A test fixture picks up a battery unit by two threaded points on its circuit board. Design that point. The fixture uses an M2.5 screw and seats 4 mm above the board's top face. The board is 1.6 mm thick, with a plated 3.7 mm hole on the same axis, and nothing may stick out below it. Neighbouring parts leave a free circle 6.5 mm across. One point may have to take the whole 30 N lift, straight up. It is fitted with the other soldered parts. 80,000 a year.

Soldering into the plated hole gives a joint that can take the lift, so the post is brass C360, turned from bar in one chucking, tapped and tinned. A 3.5 mm spigot leaves 0.1 mm all round for solder. It is 1.5 mm long, so it ends inside the 1.6 mm board. Its side is π x 3.5 x 1.5 = 16 mm2, and 30 N loads the solder to under 2 MPa.

A flange 5 mm across and 0.4 mm thick stands on the board and sets the height; it stays inside the 6.5 mm circle. Above it the body is 3.8 mm across, which leaves 0.65 mm of wall outside the M2.5 thread. The hole runs right through, so the bar is drilled and tapped past the parting cut and the thread is full over the whole length. The top edge has a 0.15 mm chamfer.

The part in CadQuery (millimetres):

```python
"""Post."""

import cadquery as cq

POST_D = 3.8
POST_H = 4
POST_THREAD = 2.5
FLANGE_D = 5
FLANGE_H = 0.4
SPIGOT_D = 3.5
SPIGOT_L = 1.5
POST_CHAMFER = 0.15

result = (
    cq.Workplane("XY")
    .circle(POST_D / 2)
    .extrude(POST_H)
    .faces(">Z")
    .edges()
    .chamfer(POST_CHAMFER)
    .union(cq.Workplane("XY").circle(FLANGE_D / 2).extrude(FLANGE_H))
    .union(cq.Workplane("XY").circle(SPIGOT_D / 2).extrude(-SPIGOT_L))
    .faces(">Z")
    .workplane()
    .hole(POST_THREAD)
)
```
